In a drone's rotor motor, something must keep the 10 mm shaft from being pulled out of its lower bearing by up to 95 N of thrust. An M4 button-head screw, 7.6 across the head, enters the shaft's end, which lies 0.2 inside the bearing's outer face; the bearing's inner ring reaches from 10 to 12.9 in diameter, its outer ring starts at 13.4, and the hole that the piece turns in is 17 wide. The piece spins with the shaft at up to 5,400 rpm in salt air, and four motors in each of 100 craft make 400 a year.

The screw's head is smaller than the shaft, so a washer has to carry the thrust out to the inner ring. Its outside is 12.8 mm: it covers nearly the whole ring, yet stays 0.3 mm in radius short of the outer ring, which stands still.

Because the shaft ends 0.2 mm inside the bearing, the washer bears on the ring and the screw truly clamps it. The unsupported step from the head's edge to the ring is only 1.2 mm wide. With a thickness of 1.5 mm, 95 N shears π × 7.6 × 1.5 = 36 mm², under 3 MPa. The screw's own pull is far greater: tightened to 1 N m, it clamps with about 1 / (0.2 × 0.004) = 1,250 N. Over the 1.2 mm step this bends the washer across its diameter with 1,250 × 1.2 / π = 480 N mm. The section there, (12.8 − 4.3) × 1.5² / 6 = 3.2 mm³, sees 150 MPa, and 316 yields at 205 MPa. Twice the torque would dish the washer for good, so the screw is set to 1 N m and no more.

The 4.3 mm bore keeps it close to centre on the M4 screw, which matters at 5,400 rpm. Turning from 316 bar makes bore, outside and face in one chucking, and the steel withstands salt.

CAD program (build123d, mm):

```python
"""Shaft washer."""

from build123d import *

Z = Vector(0, 0, 1)
CLEAR = {2: 2.4, 3: 3.4, 4: 4.5, 5: 5.5}
ARM_Z = 405
PLATE, BAY = 2.5, 46
CEILING_Z = ARM_Z + BAY / 2
DECK_Z = CEILING_Z + PLATE
GASKET = 2.7
CANOPY_WALL = 1.7
SHOULDER_H = 33
POST_H = GASKET + SHOULDER_H - CANOPY_WALL
RECEIVER_Z = 489
MAST_Z = DECK_Z + POST_H + PLATE
CORD_SQUEEZED = 1.2
BEARING_ID, BEARING_OD, BEARING_W, BEARING_TOP = 10, 19, 5, 24  # bearing 6800
BELL_UNDER = 25.6
INNER_RING_D = 12.8
OUTER_RING_D = 17
BLADE_LUG = 9
BLADE_WASHER = 0.5
BLADE_BUSH_D = 10.95
HUB_GAP = BLADE_WASHER + BLADE_LUG + CORD_SQUEEZED
BAR = 20
BAR_WALL = 1.5
BAR_SLEEVE_D = 8
FROM_BASE = (Align.CENTER, Align.CENTER, Align.MIN)
CUT = Mode.SUBTRACT


def boss(at, along, diameter, length, mode=Mode.ADD):
    with Locations(Plane(at, z_dir=along)):
        Cylinder(diameter / 2, length, align=FROM_BASE, mode=mode)


def bore(at, along, diameter, depth, lead_in=0):
    boss(at, along, diameter, depth, CUT)
    if lead_in:
        with Locations(Plane(at, z_dir=along)):
            Cone(diameter / 2 + lead_in, diameter / 2, lead_in, align=FROM_BASE, mode=CUT)


def ring(outside, inside, length):
    with BuildPart() as part:
        boss((0, 0, 0), Z, outside, length)
        bore((0, 0, 0), Z, inside, length)
    return part.part


RINGS = {"Inner spacer": (INNER_RING_D, BEARING_ID + 0.1, BEARING_TOP - 2 * BEARING_W),  # outside, bore, length
         "Outer spacer": (BEARING_OD - 0.1, OUTER_RING_D, BEARING_TOP - 2 * BEARING_W),
         "Bell shim": (INNER_RING_D, BEARING_ID + 0.1, BELL_UNDER - BEARING_TOP),
         "Receiver mast": (7, CLEAR[3], RECEIVER_Z - MAST_Z),
         "Shaft washer": (INNER_RING_D, 4.3, 1.5),
         "Bar sleeve": (BAR_SLEEVE_D - 0.1, CLEAR[5], BAR - BAR_WALL),
         "Blade bush": (BLADE_BUSH_D, 4.1, HUB_GAP)}

result = ring(*RINGS['Shaft washer'])
```
